Splashed by coolant, the rear of a servo motor needs a removable lid over its feedback electronics and backup cell, 10,000 times a year. The housing behind which it sits has a cross-shaped end face about 80 mm across both ways, with an opening that is a 65 mm circle about the motor's axis, widened by bays at the sides and below, and M3 threads at ±35.4 mm sideways by ±11.7 mm up and down. Between them lies a sponge gasket 1.5 mm thick and 78 mm across, which should be squeezed by about a third and no more, and screw heads inside, 32.6 mm from the axis, allow nothing to reach deeper than 1.6 mm into the housing.

Sponge can't set its own thickness, because the screws would crush it near their holes and leave it slack between them. So the cover has a rim along its edge, 1 mm high and about 1.3 mm wide, that lands on the housing outside the gasket. However hard the screws are tightened, the sponge goes from 1.5 to 1.0 mm.

The cover is die-cast in A380 and follows the housing's cross shape. The plate is 2.8 mm thick, with 2° of draft and a 0.6 mm round on its outer edge. All features draw in one direction, so the tool has no slides, and the 3.4 mm screw holes are cast in with a slight taper.

A ring-shaped lip of 64.2 mm finds the opening's 65 mm circle with 0.4 mm of play all round. It enters the housing by 1.4 mm and so stays clear of the screw heads.

CAD program (CadQuery, mm):

```python
"""Rear cover."""

import math
import cadquery as cq

BODY = 82
HALF = BODY / 2
CHANNEL = 26.6
SEAM_Z = 150
END_Z = 243
CLEAR = {2.5: 2.7, 3: 3.4, 4: 4.5}
COVER_T = 2.8
GASKET_GAP = 1
GASKET_INSET = 2
REAR_L = END_Z - SEAM_Z - COVER_T - GASKET_GAP
SIDE_HALF, SLOPE_FOOT, SLOPE_TOP = 17.3, 34, 31.5
REAR_DRAFT = 0.5
ROOM_R = 32.5
COVER_SCREW_X, COVER_SCREW_Y = 35.4, 11.7


def slope(angle):
    return math.tan(math.radians(angle))


def four(x, y):
    return [(x, y), (-x, y), (-x, -y), (x, -y)]


COVER_SCREWS = four(COVER_SCREW_X, COVER_SCREW_Y)


def rounded(corners):
    """A polygon of (x, y, corner radius)."""
    points = [c[:2] for c in corners]
    s = cq.Sketch().polygon(points + points[:1])
    for x, y, r in corners:
        if r:
            s = s.reset().vertices(cq.selectors.NearestToPointSelector((x, y, 0))).fillet(r)
    return s.reset()


def all_round(quarter):
    """Corners of the first quadrant, anticlockwise, and their mirror images."""
    upper = quarter + [(-x, y, r) for x, y, r in reversed(quarter)]
    return upper + [(-x, -y, r) for x, y, r in upper]


REAR_TAPER = REAR_L * slope(REAR_DRAFT)


def rear_corners(inset=0.0):
    """The cross-shaped section of the rear housing."""
    edge = max(1.5 - inset, 0.6)
    quarter = [(HALF - inset, SIDE_HALF - inset, edge), (SLOPE_FOOT - 0.6 * inset, SIDE_HALF - inset, 3 + inset),
               (CHANNEL - inset, SLOPE_TOP - 0.25 * inset, 6 + inset), (CHANNEL - inset, HALF - inset, edge)]
    return all_round(quarter)


outline = rounded(rear_corners(REAR_TAPER - 0.3))
cover = (
    cq.Workplane("XY")
    .placeSketch(outline)
    .extrude(COVER_T, taper=2)
    .faces(">Z")
    .edges()
    .fillet(0.6)
)

# the rim lands on the housing and sets the gasket's squeeze
gasket_room = (
    cq.Workplane("XY", origin=(0, 0, -GASKET_GAP))
    .placeSketch(rounded(rear_corners(GASKET_INSET - 0.2)))
    .extrude(GASKET_GAP, taper=5)
)
rim = cq.Workplane("XY").placeSketch(outline).extrude(-GASKET_GAP, taper=3).cut(gasket_room)

lip = 2 * ROOM_R - 0.8  # locating lip
locating_lip = (
    cq.Workplane("XZ")
    .polyline([(lip / 2 - 2.2, 0), (lip / 2, 0), (lip / 2 - 0.1, -2.4), (lip / 2 - 2, -2.4)])
    .close()
    .revolve(360, (0, 0), (0, 1))
    .faces("<Z")
    .edges()
    .fillet(0.7)
)

cover = (
    cover.union(rim)
    .union(locating_lip)
    .edges("%CIRCLE")
    .filter(lambda e: e.radius() > ROOM_R / 2 and abs(e.Center().z) < 0.01)
    .fillet(0.5)
)

screw_hole = cq.Solid.makeCone(CLEAR[3] / 2, CLEAR[3] / 2 + 0.15, COVER_T)
screw_holes = cq.Workplane("XY").pushPoints(COVER_SCREWS).eachpoint(lambda loc: screw_hole.moved(loc))

result = cover.cut(screw_holes)
```
